Job: the front end of a power module, 85 wide and 41 high, which holds the fan, mains inlet and lamp and takes the handle's pull. Datum: depth back from the front face, y from the centre line, z from the underside.

- Bulkhead: its face is 34 deep, and the side walls bear on it. M3 threads at depth 27, y = 21 and -34, top and bottom, for undercut countersunk screws with heads 6 across and 0.7 deep. It closes the top and bottom behind the fan.
- Fan: 40 × 40 × 20, centred at y = -6, z = 20.5, M3 screws on a 32 square. Keep fingers out.
- Inlet: snaps into 1 mm sheet, cut-out 27.5 high × 20 wide at y = 28.5, z = 22.
- Lamp: 3 mm, at y = -34, z = 12.
- Lock plate: welded to the face; locate it at y = -34, z = 20.5 and 33.

The handle pulls 67 N forward at each upper fan screw. Nothing may stand proud of the sides, top or bottom. 20,000 a year.

A 40 mm fan does not fit between two 1 mm sheets in 41 mm: only 39 is left. The cap is therefore open above and below the fan, from y = -28.5 to 15.5.

That leaves the flat face to carry the handle. The farther screw is 6.5 mm from the fold; if a 10 mm strip works, the stress is 67 × 6.5 / (10/6) = 261 MPa. Mild steel yields at 235, so I use S355, 1 mm, stamped, folded and plated.

The finger guard is cut in the face itself: two rings of 4 mm slots with 1.6 mm spokes. Two pegs, 3 mm across and half-sheared 0.5 mm out of the sheet, locate the lock plate without extra parts. The bulkhead screws' holes are countersunk so that the heads lie flush. The corners stay open, which lets the sides and flanges fold without drawing.

The model, in CadQuery:

```python
"""Front cap. x runs forward and the front face is at x = 225, so depth is 225 - x; y and z are the brief's."""

import math
import cadquery as cq

L, W, H = 190, 85, 41
T, R = 1, 1  # sheet, inner bend radius
BEND, SIDE, MID = R + T, W / 2, H / 2
PLAY, RELIEF, CORNER = 0.1, 1.5, 1
M3_CLEAR = 3.4
SUNK_HEAD, SUNK_HOLE = 6, 4.6
FRONT = 225
CAP_X = L + T
CAP_EDGES = {1: 15.5, -1: -28.5}  # the cap is open over the fan between these
CAP_SCREWS = [(198, 21), (198, -34)]  # x and y, the same on top and underneath
CAP_NOTCH, CAP_NOTCH_Z, CAP_FOLD = 2.4, 34, 39.3  # the face's folds end short of the corners
GUARD_RINGS, GUARD_SLOT, GUARD_SPOKE = (11.6, 17.2), 4, 1.6
PEG, PEG_H, PEGS = 3, 0.5, [(-34, MID), (-34, 33)]  # half-sheared in the cap, they locate the lock plate
LAMP, LAMP_D = (-34, 12), 3
FAN_Y = -6
FAN_P = 32
INLET_Y = 28.5
INLET_Z = 22
INLET_CUT = (27.5, 20)
X, Y, Z = cq.Vector(1, 0, 0), cq.Vector(0, 1, 0), cq.Vector(0, 0, 1)


def wall(y):
    """Sketch plane in x and z; a plate drawn on it lies between y - T and y."""
    return cq.Plane.XZ(origin=(0, y, 0))


def plate(plane, *corners, t=T):
    """A panel of sheet; a third number rounds its corner."""
    panel = cq.Workplane(plane).polyline([c[:2] for c in corners]).close().extrude(t)
    for x, y, r in (c for c in corners if len(c) == 3):
        middle = plane.toWorldCoords((x, y, t / 2)).toTuple()
        panel = panel.edges(cq.selectors.NearestToPointSelector(middle)).fillet(r)
    return panel


def fold(start, end, u, v, t=T, r=R):
    """A square bend along the outside corner from start to end, whose legs run along u and v."""
    start, end = cq.Vector(*start), cq.Vector(*end)
    normal = u.cross(v)
    o, k = r + t, math.sqrt(0.5)
    return (
        cq.Workplane(cq.Plane(start + (u + v) * o, -u, normal))
        .moveTo(r, 0)
        .lineTo(o, 0)
        .threePointArc((o * k, o * k), (0, o))
        .lineTo(0, r)
        .threePointArc((r * k, r * k), (r, 0))
        .close()
        .extrude((end - start).dot(normal))
    )


def guard_slot(plane, r, start, end):
    """A round-ended slot along an arc about the fan's axis, between two angles in degrees."""

    def at(radius, angle):
        a = math.radians(angle)
        return FAN_Y + radius * math.cos(a), MID + radius * math.sin(a)

    i, o, middle = r - GUARD_SLOT / 2, r + GUARD_SLOT / 2, (start + end) / 2
    return (
        cq.Workplane(plane)
        .moveTo(*at(o, start))
        .threePointArc(at(o, middle), at(o, end))
        .tangentArcPoint(at(i, end), relative=False)
        .threePointArc(at(i, middle), at(i, start))
        .tangentArcPoint(at(o, start), relative=False)
        .close()
        .extrude(T)
    )


inner, turn, back = SIDE - BEND, FRONT - BEND, FRONT - T - 2 * PLAY
edge, rim = CAP_FOLD, BEND + T / 2
face = cq.Plane.YZ(origin=(FRONT - T, 0, 0))
cap = plate(face, (-SIDE, rim, CORNER), (SIDE, rim, CORNER), (SIDE, H - rim, CORNER), (-SIDE, H - rim, CORNER))
y0, y1 = CAP_EDGES[-1] + RELIEF, CAP_EDGES[1] - RELIEF
cap = cap.union(plate(face, (y0, 0, CORNER), (y1, 0, CORNER), (y1, H, CORNER), (y0, H, CORNER)))
for s, y in CAP_EDGES.items():
    low = s * (SIDE - T - 2 * PLAY)
    cap = (
        cap.union(plate(face, (y, BEND), (s * edge, BEND), (s * edge, H - BEND), (y, H - BEND)))
        .union(fold((FRONT, y, H), (FRONT, s * edge, H), -X, -Z))
        .union(plate(cq.Plane.XY(origin=(0, 0, H - T)), (turn, y), (CAP_X, y, CORNER), (CAP_X, s * inner),
                     (turn - T / 2, s * inner), (turn - T / 2, s * edge), (turn, s * edge)))
        .union(fold((CAP_X, s * SIDE, H), (turn - T / 2, s * SIDE, H), Y * -s, -Z))
        .union(plate(wall(s * SIDE + (s < 0) * T), (CAP_X, H - BEND), (turn - T / 2, H - BEND),
                     (turn - T / 2, H - rim), (back, H - 2 * BEND), (back, 0, CORNER), (CAP_X, 0, CORNER)))
        .union(fold((FRONT, y, 0), (FRONT, s * edge, 0), -X, Z))
        .union(plate(cq.Plane.XY(), (turn, y), (CAP_X, y, CORNER), (CAP_X, low, CORNER),
                     (turn - BEND, low), (turn, s * edge)))
    )

cap = cap.cut(cq.Workplane(face).center(FAN_Y, MID).rarray(FAN_P, FAN_P, 2, 2).circle(M3_CLEAR / 2).extrude(T))
for r in GUARD_RINGS:
    spoke = math.degrees(math.asin((GUARD_SPOKE + GUARD_SLOT) / 2 / r))
    for quarter in range(4):
        cap = cap.cut(guard_slot(face, r, 90 * quarter + spoke, 90 * quarter + 90 - spoke))
cap = cap.cut(
    cq.Workplane(face)
    .center(INLET_Y, INLET_Z)
    .rect(INLET_CUT[1], INLET_CUT[0])
    .extrude(T)
    .edges("|X")
    .fillet(CORNER)
)
cap = cap.cut(cq.Workplane(face).center(*LAMP).circle(LAMP_D / 2 + PLAY).extrude(T))
cap = cap.cut(cq.Workplane(wall(T - SIDE)).center(CAP_X, CAP_NOTCH_Z).circle(CAP_NOTCH / 2).extrude(T))

for z, out in ((H, 1), (0, -1)):
    seat = cq.Workplane(cq.Plane((0, 0, z), (1, 0, 0), (0, 0, out)))
    cap = (
        cap.copyWorkplane(seat)
        .pushPoints([(x, out * y) for x, y in CAP_SCREWS])
        .cskHole(SUNK_HOLE, SUNK_HEAD, 90, T)
    )

cap = cap.union(cq.Workplane("YZ", origin=(FRONT, 0, 0)).pushPoints(PEGS).circle(PEG / 2).extrude(PEG_H))
cap = cap.cut(cq.Workplane(face).pushPoints(PEGS).circle(PEG / 2).extrude(PEG_H))

result = cap
```
